Design the body of a drive wheel for a 4 kg floor robot; a soft tyre of 35 mm radius and 22 mm width is moulded on to it afterwards and needs at least 5 mm of depth. Take the inboard face of the axle's bearing as zero. The axle reaches 9 mm inboard as a hexagon, 6 mm across flats and slightly tapered, with a pilot hole for a 2.9 mm screw in its end. The bearing's inner ring is 10.5 mm across. The gear case surrounds it with a 20.4 mm boss that ends 1 mm inboard and has a 13.6 mm opening. A ring on the case, 24.4 to 25.8 mm in radius, starts from a face 8 mm outboard and ends 4.5 mm outboard. The well's wall is 18 mm inboard. Torque peaks at 0.8 N m, among hair and damp dust. The robots take 600,000 a year.

The gear case has to reach into the wheel, so I make it a cup: a 2 mm disc on the inboard side and a rim about 2 mm thick. The rim's 29.3 mm radius leaves 5.7 mm for the tyre. It is widest in the middle, where the mould parts, so both halves release it.

The rim overlaps the case's ring by 3 mm and stops 0.5 mm from the case. Hair has to turn two corners before it reaches the bearing.

A hub 10.4 mm across passes through the case's opening and bears on the bearing's inner ring only. Its hexagonal socket is 9 mm deep and tapers with the axle, which keeps the play under 0.1 mm all along. The screw's head lies sunk in the disc and clamps a 2.2 mm floor. Six ribs, 1.4 mm thick, carry torque and side knocks from hub to rim and end 3 mm short of the case's boss. ABS is stiff enough for this and cheap.

The part in CadQuery (millimetres):

```python
"""Wheel. z points outboard from the disc's inboard face; the bearing's inboard face, the brief's zero, lies at z = 15."""

import math
import cadquery as cq

DRAFT, LEAD_IN = 0.6, 0.4
THIN = 2
BIG = 2.9  # thread-forming screws
CLEAR = {BIG: 3.2}

RIM_OUT_R = 29.3
WHEEL_W = 22


def make_wheel():
    boss_foot_r = 10.4 / 2 + (15 - THIN) * math.tan(math.radians(DRAFT))

    # disc, rim and boss
    wheel = (
        cq.Workplane("XZ")
        .polyline([
            (0, 0),
            (RIM_OUT_R - 0.15, 0),
            (RIM_OUT_R, WHEEL_W / 2),
            (RIM_OUT_R - 0.15, WHEEL_W + 0.5),
            (RIM_OUT_R - 2.1, WHEEL_W + 0.5),
            (RIM_OUT_R - 2.4, THIN),
            (boss_foot_r, THIN),
            (10.4 / 2, 15),
            (0, 15),
        ])
        .close()
        .revolve(360, (0, 0, 0), (0, 1, 0))
        .edges(cq.selectors.RadiusNthSelector(2))  # the rim's inner foot
        .fillet(1)
    )

    # spokes
    spokes = (
        cq.Workplane("XY", origin=(0, 0, 1))
        .polarArray(16, 30, 360, 6)
        .rect(22.5, 1.4)
        .extrude(10, taper=DRAFT)
    )

    # hexagonal socket, with a corner on +x, and its lead-in
    socket = (
        cq.Workplane("XY", origin=(0, 0, 15))
        .polygon(6, 2 * 6.05 / math.sqrt(3))
        .extrude(6 - 15, taper=0.5)
    )
    lead_in = (
        cq.Workplane("XY", origin=(0, 0, 15))
        .circle(6.5 / 2 + LEAD_IN)
        .extrude(-(LEAD_IN + 0.05), taper=45)
    )

    # screw head's recess and clearance hole
    recess = cq.Workplane("XY").circle(6.4 / 2).extrude(3.8, taper=DRAFT)
    clearance = cq.Workplane("XY").circle(CLEAR[BIG] / 2).extrude(7)

    return wheel.union(spokes).cut(socket).cut(lead_in).cut(recess).cut(clearance)


result = make_wheel()
```
